- Function: joins a strain wave gear's thin steel cup to the output flange of a robot's wrist joint, and carries the output bearing's inner ring.
- Datum: the output flange's face; distances run toward the motor.
- Output flange: six M4 screws on a 38 mm circle, from 0°, and one 3 mm dowel between two of them.
- Bearing ring: bore 50, from 4 to 12 mm, but up to 0.12 narrow; then a shim, picked from 0.2 to 0.32 mm to make that up. The flange's boss presses on its near side; the ring must end up clamped.
- Gear cup: its boss, 28 mm across, seats at 5.5. The cup is 43 mm across. Six M4 screws and two 4 mm pins share a 21 mm circle at 45° steps.
- Cable tube: 13 mm outside, bonded in the centre, ending 1 mm from the datum.
- Torque: 39 N m rated, 54 at peak, reversing; up to 80 when the joint's brake catches, which slips at 0.8 N m on the motor's side of the 100:1 gear.
- Quantity: 360 a year.

Two screw circles, a bearing seat and a cup must fit inside a 50 mm bore. That leaves a floor 5.5 to 6.5 mm thick for the threads and a wall of (50 − 45) / 2 = 2.5 mm round the cup. Steel C45 takes M4 threads that short, and turning keeps all the seats on one axis.

The cup's boss is centred in a pilot of 28.04 mm, 1 deep. Its six screws carry the torque by friction: at 6.5 kN each, which takes class 12.9, 6 × 6,500 × 0.15 × 0.0105 = 61 N m, against the motor's 54. A caught brake can bring 80, and the two pins take the other 19: 19 / (2 × 0.0105) = 905 N each, about 100 N/mm² in their relieved heads, which is little for hardened steel. The outer circle has the same screws at a larger radius, and holds 111 N m by friction.

A shoulder 54 mm across backs the bearing ring. It stands 12.16 mm from the datum, while boss, full-width ring and 0.2 mm shim add up to 12.2. The 0.04 mm left over is what clamps the ring. With that shim a ring 0.12 narrow would lie 0.08 loose, so each ring is measured and gets the shim that brings the sum back to 12.2.

The 13.06 mm bore leaves a film for the tube's adhesive, and narrows to 12 at the face, where the tube stops.

The model, in CadQuery:

```python
"""Small hub. z runs toward the motor; the output flange's face lies at z = -42."""

import math
import cadquery as cq

out, spigot, floor = 58, 11.5, 4
race, race_at, race_step = (50, 66, 8), -38, 2
hub_m, hub_r, hub_count, hub_floor, dowel = 4, 19, 6, 5.5, 3
cup_d, boss_d, cup_m, cup_r = 43, 28, 4, 10.5
tube_d = 13
GEAR_HOLES = 8
socket_floor = spigot + 0.5 - out
hub_at = socket_floor + floor
cup_at = hub_at + hub_floor
SLIP = 0.04
GLUE = 0.06
PIN_FIT = 0.025
SHIM, NIP = 0.2, 0.04  # a crossed roller's rings come up to 0.12 narrow: each gets a shim, picked so that it stands NIP proud of its seat
edge = 0.4


def steps(*rows):
    """(radius, z) points of a stepped contour from rows of (diameter, from z, to z)."""
    return [(d / 2, z) for d, *ends in rows for z in ends]


def polar(r, angles):
    return [(r * math.cos(math.radians(a)), r * math.sin(math.radians(a))) for a in angles]


def evenly(count, first=0):
    return [first + 360 * k / count for k in range(count)]


def corners(*places):
    """Picks the circular edges at the given (radius, z) places."""
    return lambda e: e.geomType() == "CIRCLE" and any(
        abs(e.radius() - r) < 1e-3 and abs(e.Center().z - z) < 1e-3 for r, z in places)


shoulder = race_at + race[2] + SHIM - NIP
top = shoulder + race_step
outside = steps((race[0] - 0.01, hub_at, shoulder), (race[0] + 2 * race_step, shoulder, top))
inside = steps((tube_d - 1, hub_at, hub_at + 1), (tube_d + GLUE, hub_at + 1, cup_at),
               (boss_d + SLIP, cup_at, cup_at + 1), (cup_d + 2, cup_at + 1, top))

# the turned piece, with its square outside edges broken
body = (
    cq.Workplane("XZ")
    .polyline(outside + inside[::-1])
    .close()
    .revolve(360, (0, 0, 0), (0, 1, 0))
)
body = body.edges().filter(corners(
    outside[0], outside[2], outside[3], inside[0], inside[3], inside[5], inside[7],
)).chamfer(edge)
# the tube's stop is too narrow for the full size
stop = (inside[2][0] - inside[1][0]) / 2.5
body = body.edges().filter(corners(inside[1])).chamfer(stop)

# the circle in the cup's boss: six screws, and two diamond pins opposite each other, which take torque only; the hub's pilot centres the cup
cup_places = polar(cup_r, evenly(GEAR_HOLES, 180 / GEAR_HOLES))
cup_dowels = cup_places[::4]
cup_screws = [p for p in cup_places if p not in cup_dowels]

result = (
    body.copyWorkplane(cq.Workplane("XY"))
    .pushPoints(polar(hub_r, evenly(hub_count))).hole(hub_m)
    .pushPoints(cup_screws).hole(cup_m)
    .pushPoints(cup_dowels).hole(cup_m - PIN_FIT)
    .pushPoints(polar(hub_r, [180 / hub_count])).hole(dowel - PIN_FIT)
)
```
